In a floor robot a brush roller turns in a trough. Its motor drives it at one end through a gear pair and a belt, and this part carries them. Datum: the roller's axis, at the trough's open end; z away from the roller, mm.

- Shafts on a line rising 32° toward the nose: roller pulley at 0, in a 10 × 13 × 6 bush, z 0.8 to 6.8; gear on a 3 × 20 pin at 26.6, its face at z 2.4; motor at 44.6, on the roller's side.
- Motor: boss 10, M2.5 holes 4 deep at ±8, M2.5 × 5 screws, 75 g.
- Belt pull up to 21 N.
- The trough's end, 25 ahead to 32 behind and from 6 below upward, must be closed. Its arch (radius 21, wall 2.4) leans away by 3.5°. Under it the floor is cut away for the drive, and this too opens into the trough: 12.5 below the axis from 10 ahead to 9 behind, sloping up to 6 below at 26 ahead and 19 behind. The floor's underside is 9 below; beneath it the plate stands in a gap in the guard's rail, straight-sided, 18 ahead to 15 behind and down to 12.8 below.
- Chassis posts end 29 above the axis, 1 ahead and 19 behind it, at z −4.3.
- A belt case fixes on the outer side.

60,000 a year; dust and hair.

Since the trough's end has to be closed anyway, the plate that carries the drive is also the wall. It is moulded in acetal, 1.7 mm thick; an M2.5 × 5 screw then goes 3.3 mm into the motor's 4 mm holes.

Thin as it is, the plate is built up where load enters. A boss 16 mm across holds the bush, which is pressed in against a 0.8 mm lip. The pin sits in a boss that runs through to the roller's side, so it is gripped over more than 4 mm. A collar round it holds the gear off the plate.

The trough's edge leans, so a flat wall would leave a gap of up to about 1.8 mm at the top. A lip along the arch fills it to 0.1 mm and keeps hair out of the robot's body. It does nothing for the bush, whose hole opens into the trough; only the roller's end, 14 mm across and 0.3 mm off the plate, shields that.

The floor's cut-out has to be closed too. The plate's round foot alone would leave gaps in it, about 9 mm wide behind it and 3 mm ahead, through which dust and hair reach the body. So the wall is carried down into the cut-out, to 0.2 to 0.4 mm from its edges. Beneath the floor the same slopes would leave corners more than 3 mm wide in the guard's gap. There the wall's sides run straight down instead, 17.5 mm ahead of the axis and 14.2 mm behind it, to 12.4 mm below. That still passes the cut-out when the drive is lowered in. The slits left at the guard's rail are 0.4 to 0.8 mm wide at the foot and, with the rail's draft, up to 1.5 mm just under the floor.

Two ears at the top lie on the chassis posts. Their slots are open at the end. Three lugs take the belt case's screws.

The model, in FreeCAD:

```python
"""Drive plate.

The origin is the roller's axis at the trough's open end, and z runs away from the roller.
x runs along the line of shafts, which rises 32 degrees toward the nose, so the part lies turned by that angle.
Wall, ears and lip are drawn in the robot's coordinates (nose to -y, floor at z = 0) and brought here by DRIVE_FRAME.inverse().
"""

import math
import FreeCAD as App
import Part
from FreeCAD import Vector

SIDES = (1, -1)  # left, right
DRAFT, SHORT_DRAFT = 0.5, 1  # degrees, on deep moulded walls and on short round ones
SHUT_DRAFT = 3.5  # on edges along which the mould's halves shut on each other
WALL = 3
WELL_WALL = 2.4
MEDIUM = 2
HEIGHT = 73.5
BELLY = 11
FLOOR = BELLY + WALL
BAY_Y = 61.8
SMALL = dict(clear=2.4)
COARSE = 0.6
PINION_N = 12
WHEEL_N = 48
COARSE_STEP = COARSE * (PINION_N + WHEEL_N) / 2
PLAY = 0.2
TIGHT = 0.06
LEAD_IN = 0.3
PIN_ROOM = 0.6
SHAFT_D = 8
BUSH_D = 11
BUSH_L = 6
BUSH_LIP = 0.8
BIG_CAN = dict(boss=10, screws=8, thread=2.5, seat=1.7)  # size 385
ROLLER_Y = 27
ROLLER_Z = 20
TROUGH_R = 21
TROUGH_END = -70.2
DRIVE_X, DRIVE_TILT, DRIVE_PLATE, DRIVE_H, DRIVE_EAR = -70.3, 32, BIG_CAN["seat"], 17.2, 49
DRIVE_SCREWS = [(-66, 26), (-66, 46)]
DRIVE_PIN = 3
DRIVE_PIN_L = 20
DRIVE_PIN_Z = -2.8
JOURNAL_D = 10
BELT_SPAN = 26.62


def sin(degrees):
    return math.sin(math.radians(degrees))


def cos(degrees):
    return math.cos(math.radians(degrees))


def tan(degrees):
    return math.tan(math.radians(degrees))


def outline(*corners):
    """A polygon."""
    points = [Vector(*c) for c in corners]
    return Part.Face(Part.makePolygon(points + points[:1]))


def hull(*circles):
    """The outline that a band takes round circles (x, y, radius)."""
    runs = {}
    for a in circles:
        for b in circles:
            span = math.dist(a[:2], b[:2])
            if span > abs(a[2] - b[2]):
                way = math.degrees(math.atan2(b[1] - a[1], b[0] - a[0]) - math.acos((a[2] - b[2]) / span))
                reach = [c[0] * cos(way) + c[1] * sin(way) + c[2] for c in (a, *circles)]
                if max(reach) < reach[0] + 1e-6:
                    runs.setdefault(round(way, 4) % 360, []).append((span, way % 360, a, b))
    runs = [max(runs[way])[1:] for way in sorted(runs)]
    on = lambda c, way: Vector(c[0] + c[2] * cos(way), c[1] + c[2] * sin(way), 0)
    edges = []
    for (way, a, b), (following, _, _) in zip(runs, runs[1:] + runs[:1]):
        edges.append(Part.LineSegment(on(a, way), on(b, way)).toShape())
        edges.append(Part.Arc(on(b, way), on(b, way + (following - way) % 360 / 2), on(b, following)).toShape())
    return Part.Face(Part.Wire(edges))


def along_x(face, x0, x1):
    """The face is drawn in y and z."""
    place = App.Placement(Vector(x0, 0, 0), App.Rotation(Vector(1, 1, 1), 120))
    return face.extrude(Vector(0, 0, x1 - x0)).transformed(place.toMatrix())


def post(diameter, root, tip, at=(0, 0)):
    """A round boss or pin with draft, of this diameter at its tip."""
    high = abs(tip - root)
    return Part.makeCone(diameter / 2, diameter / 2 + high * tan(SHORT_DRAFT), high, Vector(*at, tip), Vector(0, 0, root - tip))


def bore(diameter, z0, z1, at=(0, 0)):
    return Part.makeCylinder(diameter / 2, abs(z1 - z0), Vector(*at, min(z0, z1)))


def lead_in(diameter, mouth, way, at=(0, 0)):
    """The chamfer at the mouth of a hole that runs on this way (1 or -1) from it."""
    return Part.makeCone(diameter / 2 + LEAD_IN, diameter / 2 - LEAD_IN, 2 * LEAD_IN, Vector(*at, mouth), Vector(0, 0, way))


DRIVE_FRAME = App.Placement(
    Vector(DRIVE_X, ROLLER_Y, ROLLER_Z),
    App.Rotation(Vector(0, -cos(DRIVE_TILT), sin(DRIVE_TILT)), Vector(0, sin(DRIVE_TILT), cos(DRIVE_TILT)), Vector(-1, 0, 0), "ZXY"),
)
DRIVE_TRAIN = [(BELT_SPAN + COARSE_STEP, 0), (BELT_SPAN, 0)]
DRIVE_LUGS = [(BELT_SPAN - 5, 17.4), (BELT_SPAN - 5, -17.4), (BELT_SPAN + COARSE_STEP + 16.6, 0)]


def trough_section(grow):
    reach = TROUGH_R + grow
    return hull((ROLLER_Y, ROLLER_Z, reach), (ROLLER_Y - 0.3, 0, reach), (90, ROLLER_Z, reach), (90, 0, reach))


def bush_seat(shaft, lip, mouth):
    """A plain bore, 0.08 tight on a sintered bush, which is led in at the mouth and pressed home against the lip."""
    diameter, way = shaft + BUSH_D - SHAFT_D - 0.08, math.copysign(1, lip - mouth)
    return [bore(diameter, mouth - way, lip), lead_in(diameter, mouth, way), bore(shaft + 0.6, lip, lip + 2 * way)]


def pin_seat(at, diameter, length, start):
    """Tight on the gears' pin, with a shoulder and a vent at each end."""
    return [bore(diameter - TIGHT, start, start + length, at), bore(diameter - 0.8, start - 2, start + length + 2, at)]


def motor_holes(can, at):
    holes = [bore(can["boss"] + 0.1, -1, can["seat"] + 1, at), lead_in(can["boss"] + 0.1, 0, 1, at)]
    return holes + [bore(can["thread"] + 0.3, -1, can["seat"] + 1, (at[0], at[1] + s * can["screws"])) for s in SIDES]


DRIVE_GEAR = (2.4, 7.4)


def drive_plan():
    return hull((0, 0, 12.3), (BELT_SPAN, 0, 16.9), (*DRIVE_TRAIN[0], 15))


def drive_pin_seat():
    """The pin stops on a shoulder of the plate and goes right through the case."""
    return pin_seat(DRIVE_TRAIN[1], DRIVE_PIN, DRIVE_PIN_L + PIN_ROOM, DRIVE_PIN_Z)


def drive_ear(x, y):
    """A drafted tab with an open slot for the screw."""
    ends = []
    for end in (DRIVE_X, x + 2.6):
        inset = (end - DRIVE_X + 1) * tan(DRAFT)
        y0, y1 = y - 3.9 + inset, y + 3.9 - inset
        z0, z1 = DRIVE_EAR - 0.02 + inset, DRIVE_EAR + MEDIUM - 0.02 - inset
        ends.append(Part.makePolygon([Vector(end, y0, z0), Vector(end, y1, z0), Vector(end, y1, z1), Vector(end, y0, z1), Vector(end, y0, z0)]))
    slot = hull((x, y, 1.2), (x + 5, y, 1.3)).extrude(Vector(0, 0, HEIGHT))
    return Part.makeLoft(ends, True, True).cut(slot)


def make_drive_plate():
    """Carries the motor and the pulley's bush, and is the trough's end wall."""
    top, bush_top, collar = DRIVE_EAR + MEDIUM, BUSH_LIP + BUSH_L - 0.2, DRIVE_GEAR[0] - PLAY
    to_plate = DRIVE_FRAME.inverse().toMatrix()

    foot = [(2.5, FLOOR - 0.3), (9.5, 10.8), (9.5, 7.6), (41.2, 7.6), (41.2, 11.2), (45.8, FLOOR + 0.1)]  # shuts the floor's cut-out and, straight-sided, the gap in the guard's rail
    wall = outline(*foot, (BAY_Y - 2.8, FLOOR + 0.1), (BAY_Y - 2.8, 44), (52, top), (10, top), (2.5, 40))
    wall = along_x(wall, DRIVE_X - DRIVE_PLATE, DRIVE_X)

    # a lip meets the trough's leaning edge
    arch = along_x(trough_section(WELL_WALL), DRIVE_X, DRIVE_X + 4).cut(along_x(trough_section(0), DRIVE_X, DRIVE_X + 4))
    edge = [(TROUGH_END - 0.1 + (z - FLOOR) * tan(SHUT_DRAFT), 0, z) for z in (ROLLER_Z, top)]
    past_trough = outline(*edge, (DRIVE_X - 1, 0, top), (DRIVE_X - 1, 0, ROLLER_Z)).extrude(Vector(0, BAY_Y - 2.8, 0))
    lip = arch.common(past_trough)

    plate = drive_plan().extrude(Vector(0, 0, DRIVE_PLATE))
    plate = plate.multiFuse([
        *[bore(5.2, 0, DRIVE_PLATE, at) for at in DRIVE_LUGS],
        post(JOURNAL_D + 6, DRIVE_PLATE, bush_top),
        wall.transformed(to_plate),
        post(2 * DRIVE_PIN - 0.2, 0, DRIVE_PIN_Z - 1.4, DRIVE_TRAIN[1]),
        bore(5.6, DRIVE_PLATE, collar, DRIVE_TRAIN[1]),
    ]).removeSplitter()
    plate = plate.multiFuse([
        lip.transformed(to_plate),
        *[drive_ear(x, y).transformed(to_plate) for x, y in DRIVE_SCREWS],
    ]).removeSplitter()

    holes = [
        *motor_holes(BIG_CAN, DRIVE_TRAIN[0]),
        *bush_seat(JOURNAL_D, BUSH_LIP, bush_top),
        *drive_pin_seat(),
        lead_in(DRIVE_PIN - TIGHT, collar, -1, DRIVE_TRAIN[1]),
        *[bore(SMALL["clear"], 0, DRIVE_H, at) for at in DRIVE_LUGS],
    ]
    for hole in holes:
        plate = plate.cut(hole)
    return plate.removeSplitter()


result = make_drive_plate()
Part.show(result)
```
